**Background.** In a space telescope, the distance from the front lens to the mirror has to be corrected once the finished optics are measured. This part sets that distance.

**Requirements**
- It sits between the lens cell and the barrel's flange, both aluminium and 480 mm in outside diameter. The cell's face has a recess of 421 mm, which must stay open.
- Six M6 screws pass through on a 454 mm circle, at 30° and every 60° from there.
- Two 6 mm dowels pass on the same circle, at 0° and 180°. They locate cell and flange directly.
- The spacing needed lies between 1 and 5 mm. An error of 1 mm moves the image by 7.4 mm.
- About 25 kg hangs on the joint, at 5 g in launch.
- Two a year, each for its own telescope.

Only the thickness is unknown until the optics are measured, so everything else can be cut beforehand. The part is a flat ring, laser-cut from plate thicker than needed and then faced to size. The nominal thickness is 3, the middle of the range.

It is aluminium 6061-T6, like the cell and flange, so the joint grows evenly with temperature.

The ring covers the full contact face, 480 outside and 421 inside. The launch load of 25 kg × 5 g is only 1.2 kN; the six M6 screws, at about 10 kN each, press on it with 60 kN. Together that is 1.5 MPa over 41,500 mm². Even if each screw's 10 kN stayed within a 20 mm circle round its hole, about 280 mm², it would be 36 MPa. 6061-T6 yields at about 240 MPa, so it won't creep or dent.

All eight holes are 6.6. That clears the M6 screws and leaves 0.3 all round the dowels: the shim must not locate anything, or it would fight the dowels' own fit in the cell.

The part in build123d (millimetres):

```python
"""Focus shim."""

import math
from build123d import *

CLEAR = {3: 3.4, 4: 4.5, 5: 5.5, 6: 6.6, 8: 9, 10: 11}
DOWN = (Align.CENTER, Align.CENTER, Align.MAX)
SCOPE_D = 480
SCOPE_PCD = 454
FOCUS_SHIM_T = 3  # made 1 to 5 thick to suit the measured optics; 1 of it moves the image by 7.4
RETAINER_D = 420


def circle_of(diameter, count, first=0):
    turns = [math.radians(first + 360 * k / count) for k in range(count)]
    return [(diameter / 2 * math.cos(t), diameter / 2 * math.sin(t)) for t in turns]


def drill(spots, d, depth, z=0):
    """Holes from height z of the current plane downward."""
    with Locations(*[(x, y, z) for x, y in spots]):
        Cylinder(d / 2, depth, align=DOWN, mode=Mode.SUBTRACT)


SCOPE_HOLES, SCOPE_DOWELS = circle_of(SCOPE_PCD, 6, 30), circle_of(SCOPE_PCD, 2)
outer = SCOPE_D
inner = RETAINER_D + 1
t = FOCUS_SHIM_T
holes = SCOPE_HOLES + SCOPE_DOWELS
d = CLEAR[6]

with BuildPart() as piece:
    with BuildSketch():
        Circle(outer / 2)
        Circle(inner / 2, mode=Mode.SUBTRACT)
    extrude(amount=t)
    if holes:
        drill(holes, d, t, t)

result = piece.part
```
